Design the layer that carries heat from an insulating ceramic to the baseplate of a power module. We build 200,000 modules a year, with one layer in each.

Take the centre of the ceramic as datum, x along it. The ceramic is alumina, 65.4 x 17.4 x 0.38 mm. Its upper face carries a 0.3 mm copper pattern that stops at least 0.9 mm short of every edge. Two 12 mm square chips sit on that pattern, centred at x -18 and x 8, both at y 1.5. Each gives off 171 W. Below lies a copper baseplate, 67 x 18.8 mm in this area.

The layer must join both neighbours over its full face, and may add no more than 0.01 K/W under each chip. The baseplate is earthed, and the upper copper must withstand 2500 V AC to it for a minute. Silicone covers the ceramic's edge. Loads switch all day, so the ceramic must not be bent by one-sided shrinkage.

Heat, insulation and flatness decide this part. It is a plain rectangle, 64.4 x 16.4 x 0.3 mm, blanked from oxygen-free copper foil. It is bonded directly to the alumina, so no solder layer is needed on that side, and its lower face is soldered to the baseplate.

- **Thickness:** 0.3 mm matches the copper on the upper face, so the two pull on the ceramic from both sides as they cool. Under one chip it costs 0.0003/(390 x 0.000144) = 0.005 K/W, half of what is allowed.
- **Outline:** it stops 0.5 mm inside the ceramic's edge all round. From the upper copper, the path over the ceramic's surface to the foil is then at least 0.9 + 0.38 + 0.5 = 1.78 mm, all under silicone. Copper flush with the edge would leave only 1.28 mm. The baseplate reaches out past the ceramic, 0.3 mm below it, so the shortest way to earth is 0.9 + 0.38 + 0.3 = 1.58 mm, the last 0.3 mm of it through the silicone itself.
- **Cover under the chips:** the chips' outer edges lie at y 7.5 and the foil reaches y 8.2, so their whole area is backed by copper.

The corners have a 0.2 mm radius.

The model, in build123d:

```python
"""Back foil."""

from build123d import *

CERAMIC_L = 65.4
CERAMIC_W = 17.4
FOIL_T, FOIL_R, BACK_MARGIN = 0.3, 0.2, 0.5
BACK_X, BACK_Y = CERAMIC_L / 2 - BACK_MARGIN, CERAMIC_W / 2 - BACK_MARGIN
BACK_FOIL = [(-BACK_X, BACK_X, -BACK_Y, BACK_Y)]


def patch(x0, x1, y0, y1, z=0):
    """A level rectangle, by its edges."""
    return Face.make_rect(x1 - x0, y1 - y0, Plane(((x0 + x1) / 2, (y0 + y1) / 2, z), x_dir=(1, 0, 0)))


patches = BACK_FOIL

with BuildPart() as copper:
    with BuildSketch() as plan:
        add([patch(*edges) for edges in patches])
        fillet(plan.vertices(), FOIL_R)
    extrude(amount=FOIL_T)

result = copper.part
```
